We need the bracket that holds a breaker and two fuse holders inside the rear panel of a 240 V DC battery tower, for dry rooms at 0 to 40 C, 2,000 a year. Measured from the panel's inside face and the breaker's centre, a level 35 x 7.5 rail, 175 mm long, has its back 63 mm in and M4 screws 79 mm to either side; the panel has 4.5 mm holes 101 mm to either side, 13 mm above and below, all screws are driven from the rear, and a 7 mm upright lead must be held 95 mm to either side, 31 mm in. Rail and units weigh 0.8 kg, a finger pushes them with an estimated 25 N, and a wall 67.7 mm in, holed for the tips of the rail's screws, has rubber-edged flanges 189 mm apart that end 46 mm from the panel.

The rail has to sit 63 mm inside the panel, with its screws and the panel's screws all driven from the rear. A hat section does this in one piece: the rail lies inside its crown and the feet turn outward onto the panel. It is 1.5 mm galvanised sheet, cut flat and folded, which needs no coating indoors.

The walls are 180 mm apart inside, so the 175 mm rail clears the bend radii. Outside they measure 183 mm, which leaves 3 mm to each rubber edge. The 44 mm height backs the whole 35 mm rail.

If the bare crown takes the 25 N at its middle, it sees 25 × 180/4 / (44 × 1.5²/6) = 68 MPa, and the rail stiffens it further.

Six M4 collars are formed and tapped in the flat. They make the thread 2.8 mm long, four turns instead of two. Each wall has a pair of 7 x 3 mm slots, centred 31 mm in, for the tie that holds the lead.

CAD program (FreeCAD, mm):

```python
"""Breaker bracket."""

import FreeCAD as App
import Part
from FreeCAD import Vector

Y = Vector(0, 1, 0)
SIDES = (-1, 1)
DEPTH = 590
FASCIA_DEPTH = 26
SKIN = 1
FRAME = 1.5
FIT = 0.3  # room under a cover's folded edge, for the tolerance of bends and paint; its screws draw the edge in
BACK = DEPTH - FASCIA_DEPTH
REAR = BACK - SKIN - FIT  # outer face of the rear panel
REAR_IN = REAR - FRAME
COLLAR = 1.3  # height of an extruded, tapped hole
NOSE = 73.5
TERMINAL_Z = 30
DIN_DEPTH = 7.5
DIN_RECESS = 5.5
DIN_SCREW_X = 79
NOSE_PROUD = 11  # of the rear panel
BREAKER_Y = REAR + NOSE_PROUD - NOSE
DIN_Y = BREAKER_Y + DIN_RECESS - DIN_DEPTH
CRADLE_W, CRADLE_L, CRADLE_FOOT, CRADLE_SCREWS = 180, 44, 20, (202, 26)
TIE_SLOTS = 8
TIE_SLOT = (7, 3)
TERMINAL_Y = BREAKER_Y + TERMINAL_Z


def fillet_at(shape, radius, points):
    """Round the edges whose middles are at the points."""
    edges = [e for e in shape.Edges if any(e.CenterOfMass.distanceToPoint(p) < 0.01 for p in points)]
    return shape.makeFillet(radius, edges)


def hat(width, rise, foot, t, length):
    """A hat section whose feet lie on the x axis, rising along -y; width and rise are inside sizes."""
    w = width / 2
    near = [Vector(x, y, 0) for x, y in
            [(-w - foot, 0), (-w, 0), (-w, -rise), (w, -rise), (w, 0), (w + foot, 0)]]
    far = [Vector(x, y, 0) for x, y in
           [(-w - foot, -t), (-w - t, -t), (-w - t, -rise - t), (w + t, -rise - t), (w + t, -t), (w + foot, -t)]]
    section = Part.Face(Part.makePolygon(near + far[::-1] + near[:1]))
    sheet = section.extrude(Vector(0, 0, length)).translated(Vector(0, 0, -length / 2))
    sheet = fillet_at(sheet, t, [far[1], near[2], near[3], far[4]])
    return fillet_at(sheet, 2 * t, [near[1], far[2], far[3], near[4]])


def pierce(shape, d, points, way, t=FRAME):
    """Round holes from points on one face of the sheet; way leads into the metal."""
    return shape.cut([Part.makeCylinder(d / 2, t, p, way) for p in points])


def tap(shape, d, points, way, t=FRAME):
    """Extruded, tapped holes; the collar stands on the far face."""
    collars = [Part.makeCylinder((d + t) / 2, t + COLLAR, p, way) for p in points]
    shape = shape.multiFuse(collars).removeSplitter()
    return pierce(shape, d, points, way, t + COLLAR)


def tie_slot(y):
    """A slot along z, through both walls of the bracket."""
    x = -CRADLE_W
    r = TIE_SLOT[1] / 2
    h = TIE_SLOT[0] / 2 - r
    a, b = Vector(x, y + r, -h), Vector(x, y + r, h)
    c, d = Vector(x, y - r, h), Vector(x, y - r, -h)
    outline = Part.Wire([
        Part.LineSegment(a, b).toShape(),
        Part.Arc(b, Vector(x, y, h + r), c).toShape(),
        Part.LineSegment(c, d).toShape(),
        Part.Arc(d, Vector(x, y, -h - r), a).toShape(),
    ])
    return Part.Face(outline).extrude(Vector(2 * CRADLE_W, 0, 0))


bracket = hat(CRADLE_W, REAR_IN - DIN_Y, CRADLE_FOOT, FRAME, CRADLE_L)
bracket = tap(bracket, 4, [Vector(i * CRADLE_SCREWS[0] / 2, 0, j * CRADLE_SCREWS[1] / 2) for i in SIDES for j in SIDES], -Y)
bracket = tap(bracket, 4, [Vector(s * DIN_SCREW_X, DIN_Y - REAR_IN, 0) for s in SIDES], -Y)
# for the ties of the upright leads
bracket = bracket.cut([tie_slot(TERMINAL_Y - REAR_IN + s * TIE_SLOTS / 2) for s in SIDES])

result = bracket
Part.show(result)
```
